This piece joins a folding rotor arm to a drone's hub. x runs outward from the hub's centre, z up from mid-height.

- Hub plates at z = ±15, with M3 screws from above and below at x = 60 and 100.
- Vertical pivot at x = 184: two flanged bushes, 7 mm outside, flanges 0.5 thick.
- The arm's tongue sits between the flanges: 21.94 mm high, 10.8 thick, starting at x = 151. It swings 45° to one side and needs a stop there: two lugs on the arm, above and below the tongue, start at x = 191.7 with their stop faces at y = −2 while the arm is straight.
- An M4 thumb screw at x = 158, z = −7.6, threaded over its last 5 mm with a 3.1 mm shank behind, clamps the tongue sideways with 250 N and must stay captive here.
- Five leads run through lengthwise, with a plug of 24 x 5.3 x 13.7 at x = 81, and a keyed guide for them from x = 140 to 176.
- A flat cover may be bonded and bolted on one side, M2.5 at x = 105 and 144, z = ±11.3.

The rotor lifts 24.5 N at x = 430. Landings twist the arm. 400 a year, as light as you can.

Lift bends the root by 24.5 × 0.32 = 7.8 N m just outside the hub. A channel 30 mm high and 13 wide, with a 1.2 mm wall and 1.5 mm flanges, has 660 mm³ of section modulus: 12 MPa. An open channel twists easily, though, so its flanges are made to take the cover, which closes it into a box. For that the cover must be bonded along both flanges: with bolts near its ends alone, the long seams could slip.

I mill it from 7075. The channel, the fork and the guide's 0.6 mm groove are all cut from the open side, with 2.2 mm corners for a 4 mm cutter. The flanges thicken to 6 mm at the M3 threads, and bosses stand round the cover's bolts.

The fork's gap is 23 mm, which leaves 0.06 mm over tongue and flanges. The pivot's bending, 24.5 × 0.246 = 6.0 N m, loads the two 3.5 mm cheeks with about 230 N each, 11 MPa beside the bush. The wall behind the tongue is 2.2 mm and tapped M4 to keep the thumb screw. It ends 6 mm before the pivot so the tongue can turn, and a horn on each cheek stops it at 45°.

The model, in FreeCAD:

```python
"""Arm root."""

import math

import FreeCAD as App
import Part
from FreeCAD import Vector

M25_CLOSE = 2.6
LEAD_IN = 0.4
ARM_H = 30
ARM_TOP = ARM_H / 2
ROOT_FROM, ROOT_W, ROOT_CHEEK = 54, 13, 3.5
ROOT_WALL, FORK_WALL, ROOT_FLANGE, ROOT_SCREWS, ROOT_BOSS = 1.2, 2.2, 1.5, (60, 100), 6
COVER_BOLT_XS = (105, 144)
COVER_BOLT_Z = 11.3
COVER_BOSS = 3
COVER_BOLTS = [(x, s * COVER_BOLT_Z) for x in COVER_BOLT_XS for s in (1, -1)]
PIVOT_X = 184
FOLD = 45
TONGUE_FROM = 151
BUSH_D = 7
LOCK_X = 158
LOCK_Z = -7.6
LOCK_M = 4
STOP_Y = -2
STOP_TO = 10.5
CORNER_R = 2.2  # left by a 4 mm end mill
WIRE_WAY = 4.2
GUIDE_FROM = 140
GUIDE_TO = 176
GUIDE_PLAY = 0.4
GUIDE_SEAT, GUIDE_FIT = 0.6, 0.1  # a groove in the root's wall sets the guide's height, angle and end
CHANNEL_Y, WALL_Y = ROOT_W / 2 - ROOT_WALL, ROOT_W / 2 - FORK_WALL
FORK_Z = ARM_TOP - ROOT_CHEEK
CHANNEL_END, WALL_END = COVER_BOLT_XS[1] + COVER_BOSS, PIVOT_X - 6


def span(x0, x1, z0, z1, r):
    """A rounded rectangle between two x and two z."""
    return outline([(x0, z0), (x1, z0), (x1, z1), (x0, z1)], r)


def drill(d, z0, z1, x):
    return Part.makeCylinder(d / 2, z1 - z0, Vector(x, 0, z0))


def lead_in(d, x, s):
    """The chamfer on a bore that opens at the top (s = 1) or the bottom (s = -1)."""
    return Part.makeCone(d / 2, d / 2 + LEAD_IN, LEAD_IN, Vector(x, 0, s * (ARM_TOP - LEAD_IN)), Vector(0, 0, s))


def outline(points, r):
    """A polygon with all its corners rounded."""
    corners = [Vector(x, 0, z) for x, z in points]
    arcs = []
    for i, p in enumerate(corners):
        u = (corners[i - 1] - p).normalize()
        v = (corners[(i + 1) % len(corners)] - p).normalize()
        half = u.getAngle(v) / 2
        reach = r / math.tan(half)
        middle = (u + v).normalize() * (r / math.sin(half) - r)
        arcs.append((p + u * reach, p + middle, p + v * reach))
    edges = []
    for i, (start, middle, end) in enumerate(arcs):
        edges.append(Part.LineSegment(arcs[i - 1][2], start).toShape())
        edges.append(Part.Arc(start, middle, end).toShape())
    return Part.Face(Part.Wire(edges))


def mirrored(half):
    """The whole of an outline that is given above the x axis."""
    return half + [(x, -y) for x, y in reversed(half)]


def root_pockets():
    """What is milled out of the root's open side, in x and height: the channel, and the same with the fork."""
    boss, flange = ARM_TOP - ROOT_BOSS, ARM_TOP - ROOT_FLANGE
    inner, outer, (first, second) = ROOT_SCREWS[0] + 4, ROOT_SCREWS[1] - 4, COVER_BOLT_XS
    channel = [(ROOT_FROM - 6, boss), (inner, boss), (inner, flange), (outer, flange), (outer, boss), (first + COVER_BOSS, boss),
               (first + COVER_BOSS, flange), (second - COVER_BOSS, flange), (second - COVER_BOSS, boss), (CHANNEL_END, boss)]
    fork = [(TONGUE_FROM - 1, FORK_Z), (PIVOT_X + 15, FORK_Z)]
    return outline(mirrored(channel), CORNER_R), outline(mirrored(channel + fork), CORNER_R)


def guide_key(play=0):
    """The lead guide's back, in x and height, or with play its groove."""
    z = WIRE_WAY - GUIDE_PLAY + play
    return span(GUIDE_FROM - play, GUIDE_TO + play, -z, z, CORNER_R + play)


def mill(face, y0, y1):
    """An outline in x and height, made solid between two y."""
    return face.translated(Vector(0, y0, 0)).extrude(Vector(0, y1 - y0, 0))


w = ROOT_W / 2
pivot = Vector(PIVOT_X, 0, -ARM_TOP)
fold = App.Rotation(Vector(0, 0, 1), FOLD)


def folded(x, y):
    """A point given from the pivot, along the folded arm."""
    return pivot + fold.multVec(Vector(x, y, 0))


# the stop's flank runs into the round end with a corner radius
corner_y = STOP_Y - CORNER_R
corner_x = math.sqrt((w + CORNER_R) ** 2 - corner_y ** 2)
to_pivot = Vector(-corner_x, -corner_y, 0).normalize()
middle = Vector(corner_x, corner_y, 0) + (to_pivot + Vector(0, 1, 0)).normalize() * CORNER_R
on_round = folded(corner_x * w / (w + CORNER_R), corner_y * w / (w + CORNER_R))
on_flank = folded(corner_x, STOP_Y)

a = math.radians(FOLD)
stop_tip = folded(STOP_TO, STOP_Y)
stop_top = folded(STOP_TO, (w - STOP_TO * math.sin(a)) / math.cos(a))
low_start = Vector(ROOT_FROM, -w, -ARM_TOP)
low_end = Vector(PIVOT_X, -w, -ARM_TOP)
high_start = Vector(ROOT_FROM, w, -ARM_TOP)
round_middle = pivot + Vector(w * math.cos(math.pi / 4), -w * math.sin(math.pi / 4), 0)
plan = Part.Wire([
    Part.LineSegment(low_start, low_end).toShape(),
    Part.Arc(low_end, round_middle, on_round).toShape(),
    Part.Arc(on_round, folded(middle.x, middle.y), on_flank).toShape(),
    Part.LineSegment(on_flank, stop_tip).toShape(),
    Part.LineSegment(stop_tip, stop_top).toShape(),
    Part.LineSegment(stop_top, high_start).toShape(),
    Part.LineSegment(high_start, low_start).toShape(),
])
part = Part.Face(plan).extrude(Vector(0, 0, ARM_H))

for pocket, floor in zip(root_pockets(), (CHANNEL_Y, WALL_Y)):
    part = part.cut(mill(pocket, floor, floor - ROOT_W))
part = part.cut(mill(span(WALL_END, PIVOT_X + 15, -FORK_Z, FORK_Z, CORNER_R), w + 1, -w - 1))
for x, z in COVER_BOLTS:
    part = part.cut(Part.makeCylinder(M25_CLOSE / 2, ROOT_W + 2, Vector(x, -w - 1, z), Vector(0, 1, 0)))
part = part.cut(Part.makeCylinder(LOCK_M / 2, ROOT_W + 2, Vector(LOCK_X, -w - 1, LOCK_Z), Vector(0, 1, 0)))
part = part.cut(mill(guide_key(GUIDE_FIT), WALL_Y, WALL_Y + GUIDE_SEAT))
for x in ROOT_SCREWS:
    part = part.cut(drill(3, -ARM_TOP, ARM_TOP, x))
part = part.cut(drill(BUSH_D, -ARM_TOP, ARM_TOP, PIVOT_X))
for s in (1, -1):
    part = part.cut(lead_in(BUSH_D, PIVOT_X, s))

result = part.removeSplitter()
Part.show(result)
```
